A plate cooler for helium and oil is stacked from pressed 316 stainless plates 0.46 thick, then joined in a copper-brazing furnace. Some channels carry helium, others oil, and both fluids' ports run through all of them. Design the spacer that carries one fluid through a channel that belongs to the other.

Taking the lower plate's top as datum: that plate has an 18 mm port hole. The plate above offers a flat land, 26 across with an 18 hole, at a height of 4. The port's opening in the cooler's cover is 16, and the spacer shouldn't narrow it. At one port a 10.4 tube passes through with oil flowing round it.

Pressure reaches 29.6 bar, with little difference between the two fluids. Each cooler needs 18, so 36,000 a year.

If a ring is too low, the braze doesn't close and oil gets into the helium. Height is therefore the size that counts: 4 mm, ground after turning. The material is 316, like the plates, so it goes through the same furnace and takes the same copper.

The outside is 25.4 mm, just inside the 26 mm land. Against the 18 mm holes that gives a brazed face 3.7 mm wide, above and below. The bore is 16 mm, equal to the cover's opening, and leaves 2.8 mm all round the tube that passes through one of them.

Nothing else would hold a loose ring in place during stacking. So it has a spigot on one face, 17.8 mm across, which drops into the lower plate's hole. At 0.3 mm it is shorter than the plate is thick, and can't reach through and hold the stack open.

The part in FreeCAD (millimetres):

```python
"""Port ring. A pair of them keeps the helium out of one hot channel, and the oil out of the next."""

import FreeCAD as App
import Part
from FreeCAD import Vector

SLIP = 0.1  # in sockets and laps that are brazed or welded
PRESSING = 2
PORT_HOLE = 18
STUB_HOLE = 16
PORT_RING_D = 25.4
PORT_SPIGOT = PORT_HOLE - 2 * SLIP

bore = STUB_HOLE

ring = Part.makeCylinder(PORT_RING_D / 2, 2 * PRESSING)
spigot = Part.makeCylinder(PORT_SPIGOT / 2, 0.3, Vector(0, 0, -0.3))
hole = Part.makeCylinder(bore / 2, 2 * PRESSING + 2, Vector(0, 0, -1))
spacer = ring.fuse(spigot).cut(hole).removeSplitter()

result = spacer
Part.show(result)
```
